A palletizing robot stands on a welded steel pedestal, and this plate is the pedestal's top. Measured from its centre, the robot's foot rests on eight pads, 77 mm across, on an 800 mm circle, in pairs 15° apart centred at 45°, 135°, 225° and 315°. An M24 screw through each pad reaches 42 mm below it. The screws at 52.5° and 232.5° pass through locating sleeves of 35 mm that sit 10 mm deep in the plate. Underneath, the plate is welded to a 10 mm cap, 726 mm square with a 480 mm round opening, whose sides face the four pairs. The foot brings an overturning moment of about 11 kN·m. We need 300 a year.

The threads set the thickness. I take 40 mm S235 and mill 2 mm off at each pad, which leaves 38 mm of M24 thread, about 1.6 diameters, tapped right through. Under the two sleeves 28 mm remain.

The outline is flame-cut, 820 mm across with 120 mm taken off each corner. The screws stand 34 mm outside the cap's edge, so the plate carries them as a short cantilever. A pair pulls 11,000 / 0.8 = 13.8 kN. Over the 170 mm cut edge alone that is 13,800 × 34 / 41,000 = 11 MPa.

The 440 mm centre hole leaves a 20 mm ledge inside the cap's opening for a weld. Welding distorts the plate, so the eight 84 mm seats, the two 35 mm bores and the threads are machined afterwards, in one plane. Four 8.5 mm holes hold the blank on the mill's table, and the cut edges are chamfered 0.5 mm.

CAD program (build123d, mm):

```python
"""Top plate."""

import math
from collections import namedtuple
from build123d import *

Hole = namedtuple("Hole", "kind at along d depth fine", defaults=(0,))
Seat = namedtuple("Seat", "at out face bores")
UP = (0, 0, 1)
DOWN = (0, 0, -1)
SIDES = (1, -1)


def polar(radius, angle):
    return radius * math.cos(math.radians(angle)), radius * math.sin(math.radians(angle))


def ring(diameter, count, start=0.0):
    return [polar(diameter / 2, start + 360 * k / count) for k in range(count)]


STOCK = 2.5
LEAD_IN = 0.8
LEAD_ANGLE = 30
EDGE_BREAK = 0.5
PITCH = {3: 0.5, 4: 0.7, 5: 0.8, 6: 1, 8: 1.25, 10: 1.5, 12: 1.75, 14: 2, 16: 2, 20: 2.5, 24: 3}
LEAD_SLOPE = math.tan(math.radians(LEAD_ANGLE))
FOOT_BOLTS = [polar(400, 45 + 90 * k + 7.5 * s) for k in range(4) for s in SIDES]
LOCATOR_D = 35
LOCATOR_SEAT = 10
LOCATORS = FOOT_BOLTS[::4]
CAP_T, TOP_T, TOP_SIDE, TOP_CORNER, TOP_SEAT = 10, 40, 820, 120, 2
TOP_SEATS = [Seat((*at, TOP_T - TOP_SEAT), UP, 84, [(LOCATOR_D, LOCATOR_SEAT)] * (at in LOCATORS)) for at in FOOT_BOLTS]
TOP_HOLES = [Hole("tap", (x, y, TOP_T), DOWN, 24, 47) for x, y in FOOT_BOLTS]
TOP_FIRST_HOLES, CAP_HOLES = ([Hole("drill", (x, y, t), DOWN, 8.5, t + 2) for x, y in ring(560, 4)] for t in (TOP_T, CAP_T))  # they hold each plate on the mill's table


def polygon(points):
    return Face(Wire.make_polygon(points))


def turned(profile):
    """A solid of revolution about Z, from points (diameter, z)."""
    return Solid.revolve(polygon([(d / 2, 0, z) for d, z in profile]), 360, Axis.Z)


def pitch_of(hole):
    return hole.fine or PITCH.get(hole.d, 0)


def drill_depth(hole):
    """How deep the drill's full diameter goes."""
    return hole.depth + {"tap": 2.5 * pitch_of(hole), "ream": 1}.get(hole.kind, 0)


def drilled(holes):
    """What drills, taps and reamers take away."""
    tools = []
    for hole in holes:
        d, end = hole.d - pitch_of(hole) if hole.kind == "tap" else hole.d, drill_depth(hole)
        thread = [(hole.d, hole.depth), (d, hole.depth)] if hole.kind == "tap" else []
        tools.append(Plane(hole.at, z_dir=hole.along) * turned([(0, -1), (hole.d, -1), *thread, (d, end), (0, end + 0.3 * d * (hole.kind != "flat"))]))
    return tools


def milled(seats):
    """What facing and boring take away; each step has a lead-in."""
    tools = []
    for seat in seats:
        profile = [(0, STOCK + 1), (seat.face, STOCK + 1), (seat.face, 0)] if seat.face else [(0, 0)]
        z = 0
        for d, depth in seat.bores:
            profile += [(d + 2 * LEAD_IN, z), (d, z - LEAD_IN / LEAD_SLOPE)]
            z = -depth
            profile.append((d, z))
        tools.append(Plane(seat.at, z_dir=seat.out) * turned([*profile, (0, z)]))
    return tools


def plate(outline, thickness, *holes):
    """A flat piece with groups of round holes (diameter, centres)."""
    with BuildPart() as piece:
        with BuildSketch():
            add(outline)
            for d, centres in holes:
                with Locations(*centres):
                    Circle(d / 2, mode=Mode.SUBTRACT)
        extrude(amount=thickness)
    return piece.part


def edges_broken(blank):
    with BuildPart() as piece:
        add(blank)
        chamfer(piece.edges().filter_by(Plane.XY), EDGE_BREAK)
    return piece.part


def top_plate_blank():
    half = TOP_SIDE / 2
    outline = polygon([Vector(half, s * (half - TOP_CORNER)).rotate(Axis.Z, 90 * k) for k in range(4) for s in (-1, 1)])
    return plate(outline, TOP_T, (440, [(0, 0)]))


casting = edges_broken(top_plate_blank())
seats = TOP_SEATS
holes = TOP_HOLES + TOP_FIRST_HOLES

with BuildPart() as piece:
    add(casting)
    for tool in milled(seats):
        add(tool, mode=Mode.SUBTRACT)
    for kind in ("flat", "drill", "ream", "tap"):
        if tools := drilled([hole for hole in holes if hole.kind == kind]):
            add(tools, mode=Mode.SUBTRACT)

result = piece.part
```
